- Holds a robot's cable harness to the outside of its swinging lower arm.
- The harness lies in two plastic half shells, together 44 mm outside. They rest on the arm's flat seat with their axis 21.4 mm above it.
- The part must draw the shells shut, so that they squeeze a rubber insert inside from 39 to 37 mm.
- Collars on the shells leave 14.8 mm of length free for it.
- The arm offers two M5 threads, 10 deep, 32 mm to each side of the harness axis.
- The harness loop pulls with about 20 N as the arm swings.
- Welding spatter, dust, hands and slings.
- 800 a year.

The shape is a plain saddle: a 22 mm inner radius over the shells, 3 mm of wall, and straight legs down to an ear on each side. But for the two screw holes it is one outline, so it is milled from 14 mm plate, which drops between the collars with 0.8 to spare. At 800 a year a casting tool would save little.

20 N is nothing for the section. What loads it is the screws closing the shells, so the ears are 6 thick, twice the wall. The corner between leg and ear has a 2.5 radius. It ends 27.5 from the axis, just short of the M5 head, which begins at 27.75. Tumbling takes off the edges that a hand would meet, and anodising keeps the surface.

The model, in OpenSCAD:

```openscad
// Harness clamp.

$fn = 192;

eps = 0.01;

SLEEVE_D = 44;
CLAMP_W = 14;
CLAMP_T = 3;
CLAMP_EAR = 6;
CLAMP_SPAN = 64;
CLEARANCE = 5.5;  // M5, ISO 273 medium

CLAMP_FOOT = 0.6 - SLEEVE_D / 2;  // the sleeve lies on a flat, which keeps it from turning

// A half disc on straight legs that reach down to foot.
module arch(r, foot) {
    intersection() {
        circle(r);
        translate([-r, foot]) square([2 * r, r - foot]);
    }
    translate([-r, foot]) square([2 * r, -foot]);
}

// The fillet of an inner corner at the origin, open towards +x and +y.
module root_fillet(r) {
    difference() {
        translate([-eps, -eps]) square(r + eps);
        translate([r, r]) circle(r);
    }
}

// A saddle over the sleeve, with an ear on each side.
module clamp_outline(root = 2.5) {
    inner = SLEEVE_D / 2;
    outer = SLEEVE_D / 2 + CLAMP_T;
    end = CLAMP_SPAN / 2 + 6;
    difference() {
        union() {
            arch(outer, CLAMP_FOOT);
            translate([-end, CLAMP_FOOT]) square([2 * end, CLAMP_EAR]);
            for (side = [0, 1])
                mirror([side, 0])
                    translate([outer, CLAMP_FOOT + CLAMP_EAR]) root_fillet(root);
        }
        arch(inner, CLAMP_FOOT - eps);
    }
}

module clamp_holes() {
    for (x = [-CLAMP_SPAN / 2, CLAMP_SPAN / 2])
        translate([x, CLAMP_FOOT + CLAMP_EAR + eps, CLAMP_W / 2])
            rotate([90, 0, 0])
                cylinder(d = CLEARANCE, h = CLAMP_EAR + 2 * eps);
}

difference() {
    linear_extrude(CLAMP_W) clamp_outline();
    clamp_holes();
}
```
